Inside a robot's forearm a small servo motor turns the tool through a toothed belt. The motor stands upright on a flat aluminium deck, its shaft pointing down through a 34 mm hole, and needs a mount that also sets the belt's tension.

- Motor: 40 mm square flange, 7 mm thick, pilot 30 mm × 3 mm, two M4 × 12 screws on a 46 mm circle, diagonally opposite at 45°. Mass 0.47 kg.
- Deck: two M4 threads, 28 mm either side of the shaft, square to the belt's direction.
- The motor must move at least 1.5 mm each way along the belt, then be locked from above.
- Peak torque 0.86 N·m on a pulley of 15.3 mm pitch diameter.
- Room on the deck: 50 × 80 mm.
- 30 a year.

Tension is set by sliding the motor, so the mount is a flat plate with two slots along the belt. Each is 8.5 × 4.5 mm, which gives an M4 screw 2 mm either way.

The plate is 6 mm S235, laser-cut to 42 × 69 mm. The motor's screws have 5 mm left below the flange, and steel gives them six good turns of M4 there, even though the holes sit close to the edge. The thickness also swallows the 3 mm pilot, which sits in a 30.3 mm hole and keeps the motor central.

At peak the belt pulls with 0.86 / 0.00765 = 112 N. Two tightened M4 screws hold that by friction, so no jack screw is needed.

The width is just over the motor's flange, and the length reaches past the slots by 4 mm.

The model, in OpenSCAD:

```openscad
// Roll motor plate.

$fn = 96;

eps = 0.01;

motor_plate = 6;
frame = 40;
pilot = 30;
screw = 4;
clear_4 = 4.5;
plate_slots = 28;
small_servo_ring = 46;

module slab(width, height, radius) {
    offset(r = radius)
        square([width - 2 * radius, height - 2 * radius], center = true);
}

module slot(length, width) {
    hull()
        for (x = [-1, 1])
            translate([x * (length - width) / 2, 0])
                circle(d = width);
}

// It slides in its slots to tension the belt.
module sliding_plate() {
    difference() {
        linear_extrude(motor_plate)
            slab(frame + 2, 2 * plate_slots + 13, 5);

        translate([0, 0, -eps])
            linear_extrude(motor_plate + 2 * eps) {
                circle(d = pilot + 0.3);

                for (angle = [45, 225])
                    rotate(angle)
                        translate([small_servo_ring / 2, 0])
                            circle(d = screw);

                for (d = [-1, 1])
                    translate([0, d * plate_slots])
                        slot(8.5, clear_4);
            }
    }
}

sliding_plate();
```
